- The face to which tools are bolted at the end of a robot arm. Every newton must pass through the force sensor behind it.
- Tool side: ISO 9409-1-50-4-M6, which means four M6 on a 50 mm circle, a 63 mm boss, a 31.5 H7 recess and a 6 mm pin hole.
- Datum: the sensor's moving face, 13.1 mm behind the tool face. It is 50 mm across. Round it lies the sensor's fixed ring, 70 mm across and 0.5 mm lower, which must not be touched. The sensor has a central recess 20 mm across and 3 mm deep. Four M4 screws on a 40 mm circle stand out 8 mm, and a hole on that circle, midway between two of them, takes 4 mm of a 3 mm pin. The angle to the tool's holes is open.
- The fixed housing's rim is 88 mm across and stands 0.5 mm past the datum. It must not be touched; a soft seal fills the gap.
- Load: 100 N and 10 N m.
- 4,000 a year.

Only 13.1 mm separates the two faces, and both sides want threads in it. The M6 holes are 11 mm deep and the M4 holes 10 mm, so they overlap in depth. If they stood at the same angle, the 25 and 20 mm radii would leave 5 - 3 - 2 = 0 mm between them. I turn the M4 circle by 22.5°, which leaves 5 mm of metal to the M6 holes and to the pin hole.

A 20 mm pilot, 2 mm high, centres the flange in the sensor. Next to it the flange is 70 mm across for 1.5 mm, then widens to 88 mm. This step keeps the rim 1 mm off the fixed housing and gives the seal a place to sit. The flat back clears the sensor's fixed ring by 0.5 mm.

The round faces carry the close fits, so the part is turned from 6061, then drilled and tapped. Anodising protects the tool face from wear.

CAD program (OpenSCAD, mm):

```openscad
// Tool flange. ISO 9409-1-50-4-M6.
//
// Z runs toward the tool. The datum, the sensor's moving face, is at z = 49 and the tool face at z = 62.1.

$fn = 192;
eps = 0.01;

TOOL_LENGTH = 116.6;
EDGE = 0.3;  // broken edges
LEAD = 0.5;  // lead-in chamfers
PILOT_PLAY = 0.02;
KEY_PIN = 3;
KEY_PIN_DEEP = 4.5;

OUT = 54.5;  // output's mating face
TOOL_END = TOOL_LENGTH - OUT;
TOOL_R = 44;
TOOL_BODY = 49.5;
TOOL_GAP = 1;
TOOL_THREAD = 11;
SENSOR_Z = 37;
SENSOR_R = 35;
SENSOR_THICK = 12;
SENSOR_INNER_R = 20;
SENSOR_CLOCK = 22.5;
ISO_CIRCLE_R = 25;
ISO_BOSS_R = 31.5;
ISO_RECESS_R = 15.75;
ISO_BOSS_HIGH = 6.5;
ISO_DEEP = 6.2;
ISO_PIN = 6;

back = SENSOR_Z + SENSOR_THICK;
step = TOOL_END - ISO_BOSS_HIGH;

function xy(p) = [p[0], p[1]];
function toward(a, b, distance) = a + distance * (b - a) / norm(b - a);

// A closed outline of (r, z); a third number chamfers that corner.
function chamfered(corners) = let (n = len(corners)) [
    for (i = [0 : n - 1])
        let (corner = corners[i], before = corners[(i + n - 1) % n], after = corners[(i + 1) % n])
        each len(corner) == 2
            ? [corner]
            : [for (other = [before, after]) toward(xy(corner), xy(other), corner[2])]
];

// Places its children on a bolt circle.
module circle_of(radius, count, start = 0) {
    for (k = [0 : count - 1])
        rotate([0, 0, start + 360 * k / count])
            translate([radius, 0, 0])
                children();
}

module tool_flange_profile() {
    polygon(chamfered([
        [0, back - 2],
        [10 - PILOT_PLAY, back - 2, LEAD],
        [10 - PILOT_PLAY, back],
        [SENSOR_R, back, EDGE],
        [SENSOR_R, TOOL_BODY + TOOL_GAP],
        [TOOL_R, TOOL_BODY + TOOL_GAP, EDGE],
        [TOOL_R, step, 1.5],
        [ISO_BOSS_R, step],
        [ISO_BOSS_R, TOOL_END, LEAD],
        [ISO_RECESS_R, TOOL_END, LEAD],
        [ISO_RECESS_R, TOOL_END - ISO_DEEP],
        [0, TOOL_END - ISO_DEEP]
    ]));
}

module flange() {
    difference() {
        rotate_extrude() tool_flange_profile();

        translate([0, 0, TOOL_END - TOOL_THREAD])
            circle_of(ISO_CIRCLE_R, 4, 45)
                cylinder(r = 3, h = TOOL_THREAD + eps);

        translate([ISO_CIRCLE_R, 0, TOOL_END - ISO_DEEP])
            cylinder(r = ISO_PIN / 2, h = ISO_DEEP + eps);

        // screws from the sensor
        translate([0, 0, back - eps])
            circle_of(SENSOR_INNER_R, 4, SENSOR_CLOCK)
                cylinder(r = 2, h = 10 + eps);

        // pin from the sensor
        rotate([0, 0, SENSOR_CLOCK + 45])
            translate([SENSOR_INNER_R, 0, back - eps])
                cylinder(r = KEY_PIN / 2, h = KEY_PIN_DEEP + eps);
    }
}

flange();
```
